One half of a small greased gearbox in a toy's leg; a cover closes it. Datum: the wheel axle's axis at the joint with the cover; x towards the motor, z towards the wheel.

1. Bear a 2.5 mm steel axle beyond a clutch disc, 7.2 mm across, whose 5.2 mm end face lies at z 14.
2. Hold three 1.5 mm pins at x 7.15, 13.75 and 20.35, with tops at z 7.8, 6.1 and 6.1.
3. Clear gears 11.2 mm across, up to z 6.2; those on the pins at x 13.75 and 20.35 end at z 4.1 and 1.1.
4. Hold a 12 x 10 x 15 motor along x, its front at x 27.55, with a 4 mm boss and a 4.1 mm pinion ahead. Ribs in the leg, 0.1 mm off its flats, keep it from turning.
5. Enter a 10.7 mm hole in the leg, and a wheel recess 11.2 mm across that ends at z 17.7. The knee's crease in the leg's wall passes close over the roof at the motor's end.
6. Meet leg posts at z 1.5, with screws at (3, ±9.4); cover screws at (10, ±9.4). Take the cover's two 1.5 mm pegs, 1.3 mm high, at (6.5, 8.4) and (25.75, -5.6).
7. Take 70 N on the axle towards the wheel.
8. 200,000 a year.

The axle can run straight in the case if that is acetal, which slides well on steel, so there are no separate bushes. One moulding, parted at the joint, puts all the bores in one tool.

The gear room is 11.9 mm wide, with 1.1 mm walls. A 10.4 mm nose goes through the leg and houses the clutch disc, and its last 2.3 mm bears the axle. The 70 N pull presses the disc on the shoulder there with less than 6 MPa. From there it reaches the leg through 1.5 mm lugs, which press on the ends of the posts.

Two arms hug the motor and hook behind it. The motor's boss has a close 4.06 mm seat. Ahead of it the bore widens to 4.8 mm, which leaves the pinion 0.35 mm all round. Pin holes and axle bore have 0.35 mm lead-ins, because the case is lowered blind over loaded gears.

The part in FreeCAD (millimetres):

```python
"""Gear case."""

import math
import FreeCAD as App
import Part
from FreeCAD import Vector

DRAFT = 1.0
CLEAR = 2.6
MODULE = 0.4
SMALL_TEETH = 9
BIG_TEETH = 24
OUT_TEETH = 26
THIRD_X = MODULE * (SMALL_TEETH + OUT_TEETH) / 2 + 0.15  # the output gear has no shift, for thick roots, so its pinion's shift moves them apart
SECOND_X = THIRD_X + MODULE * (SMALL_TEETH + BIG_TEETH) / 2
CROWN_X = SECOND_X + MODULE * (SMALL_TEETH + BIG_TEETH) / 2
SECOND_Z = -0.9
CROWN_TOP = 1.1
WHEEL_T = 1.6
PINION_T = 3.4
GEAR_PLAY = 0.15
PIN_D, PIN_L, PINS = 1.5, 12, [(THIRD_X, -4.2), (SECOND_X, -5.9), (CROWN_X, -5.9)]
CASE_R = 5.9
CASE_WALL = 1.1
CASE_FLOOR = 6.4
LUG_T = 1.5
CRADLE_H = 2.5
RELIEF_DEEP, RELIEF_ANGLE = 0.5, 18  # the bevel on the case's roof, where it passes under the knee's crease
PIN_MOUTHS, LEAD_IN = (CASE_FLOOR, SECOND_Z + WHEEL_T + PINION_T + GEAR_PLAY, CROWN_TOP + GEAR_PLAY), 0.35  # where the pins enter the case
CASE_SCREWS, COVER_SCREWS = [(3, 9.4), (3, -9.4)], [(10, 9.4), (10, -9.4)]  # the first pair holds the gearbox in the leg, the second shuts it
CASE_PEGS = [(6.5, 8.4), (CROWN_X + 5.4, -5.6)]
MOTOR_X = CROWN_X + 7.2
MOTOR_D = 12
MOTOR_L = 15
MOTOR_BOSS = 4
MOTOR_BOSS_L, PINION_ROOM = 1, 4.8  # ahead of the boss's seat the wall is relieved round the pinion, which floats with the motor and its shaft
PINION_L = 2.55
AXLE_D = 2.5
CLUTCH_D = 7.2
CLUTCH_Z = 11.2
CLUTCH_T = 2.8
NOSE_D = 10.4
NOSE_END = 17
UP = Vector(0, 0, 1)
DOWN = Vector(0, 0, -1)
LEFT = Vector(1, 0, 0)
RIGHT = Vector(-1, 0, 0)


def slope(degrees):
    return math.tan(math.radians(degrees))


def peg(at, way, d, length, draft=DRAFT):
    """A round boss or hole, d across at its start; it narrows by the draft, or widens if that is negative."""
    if draft:
        return Part.makeCone(d / 2, d / 2 - length * slope(draft), length, Vector(*at), way)
    return Part.makeCylinder(d / 2, length, Vector(*at), way)


def block(at, way, w, l, length, draft=DRAFT, r=0.0):
    """A rib, pad or pocket that runs up or down, w (along x) by l at its start, narrowed by the draft."""
    inset = length * slope(draft)
    # a wedge narrows along its y axis, which is then turned to the way
    pad = Part.makeWedge(-w / 2, 0, -l / 2, -l / 2 + inset, -w / 2 + inset,
                         w / 2, length, l / 2, l / 2 - inset, w / 2 - inset)
    pad.Placement = App.Placement(Vector(*at), App.Rotation(Vector(0, 1, 0), way))
    if r:
        corners = [e for e in pad.Edges if e.BoundBox.ZLength > length / 2]
        pad = pad.makeFillet(min(r, min(w, l) / 2 - inset - 0.1), corners)
    return pad


def lead_in(at, way, d, size=LEAD_IN):
    """The chamfer at the mouth of a hole."""
    return peg(at, way, d + 2 * size, size + 0.05, 45)


def case_room(way, deep, grow=0.0):
    """The room for the gears on one side of the joint."""
    return block((CROWN_X / 2, 0, 0), way, CROWN_X + 2 * (CASE_R + grow) + 0.1, 2 * (CASE_R + grow) + 0.1, deep + grow, r=CASE_R + grow)


def motor_room():
    return peg((MOTOR_X, 0, 0), LEFT, MOTOR_D + 0.1, MOTOR_L + 0.15, 0)


def motor_cradle(way):
    """Two arms that hug the motor's can and hook behind it, and the lugs for the screws."""
    cradle = block((MOTOR_X + MOTOR_L / 2 - 1.3, 0, 0), way, MOTOR_L + 5.4, MOTOR_D + 2.6, CRADLE_H, r=0.8)
    cradle = cradle.cut([motor_room(), block((MOTOR_X + MOTOR_L, 0, -3), UP, 6, MOTOR_D - 2.4, 6, 0)])
    lugs = [block(((x + u) / 2, math.copysign(abs(y) - 1, y), 0), way, u - x + 5.2, 7.2, LUG_T, r=2.4) for (x, y), (u, _) in zip(CASE_SCREWS, COVER_SCREWS)]
    return cradle.multiFuse(lugs).removeSplitter()


def motor_bore():
    """The seat for the motor's boss, and the relief for its pinion."""
    return [peg((MOTOR_X - 2, 0, 0), LEFT, MOTOR_BOSS + 0.06, 2, 0), peg((MOTOR_X - MOTOR_BOSS_L, 0, 0), RIGHT, PINION_ROOM, PINION_L, 0)]


def case_holes():
    return [peg((x, y, -3), UP, CLEAR, 6, 0) for x, y in CASE_SCREWS] + motor_bore() + [peg((x, 0, z - 0.15), UP, PIN_D + 0.05, PIN_L + 0.3, 0) for x, z in PINS]


def knee_relief():
    """Bevels the roof's edge round the motor's end of the case."""
    top, r = CASE_FLOOR + CASE_WALL, CASE_R + CASE_WALL
    return block((CROWN_X + r, 0, top), DOWN, 2 * r, 3 * r, RELIEF_DEEP, 3).cut(peg((CROWN_X, 0, top - RELIEF_DEEP), UP, 2 * r, RELIEF_DEEP, 90 - RELIEF_ANGLE))


case = case_room(UP, CASE_FLOOR, CASE_WALL)
case = case.multiFuse([motor_cradle(UP), peg((0, 0, CASE_FLOOR), UP, NOSE_D, NOSE_END - CASE_FLOOR, 0.6), peg((THIRD_X, 0, CASE_FLOOR), UP, 4, 2.5, 3)]).removeSplitter()
case = case.cut([knee_relief(), case_room(UP, CASE_FLOOR), peg((0, 0, 0), UP, CLUTCH_D + 1, CLUTCH_Z + CLUTCH_T + 2 * GEAR_PLAY, 0.6)]).removeSplitter()
case = case.multiFuse([peg((x, 0, z), UP, 3.6, CASE_FLOOR + 0.2 - z, -DRAFT) for (x, _), z in zip(PINS[1:], PIN_MOUTHS[1:])]).removeSplitter()
case = case.cut(case_holes() + [peg((0, 0, CASE_FLOOR), UP, AXLE_D + 0.14, NOSE_END, 0)] + [peg((x, y, 0), UP, 1.56, 1.5, 0) for x, y in CASE_PEGS])
case = case.cut([peg((x, y, 0), UP, CLEAR, LUG_T, 0) for x, y in COVER_SCREWS])
case = case.cut([lead_in((x, 0, z), UP, PIN_D + 0.05) for (x, _), z in zip(PINS, PIN_MOUTHS)] + [lead_in((0, 0, CLUTCH_Z + CLUTCH_T + 2 * GEAR_PLAY), UP, AXLE_D + 0.14)])

result = case.removeSplitter()
Part.show(result)
```
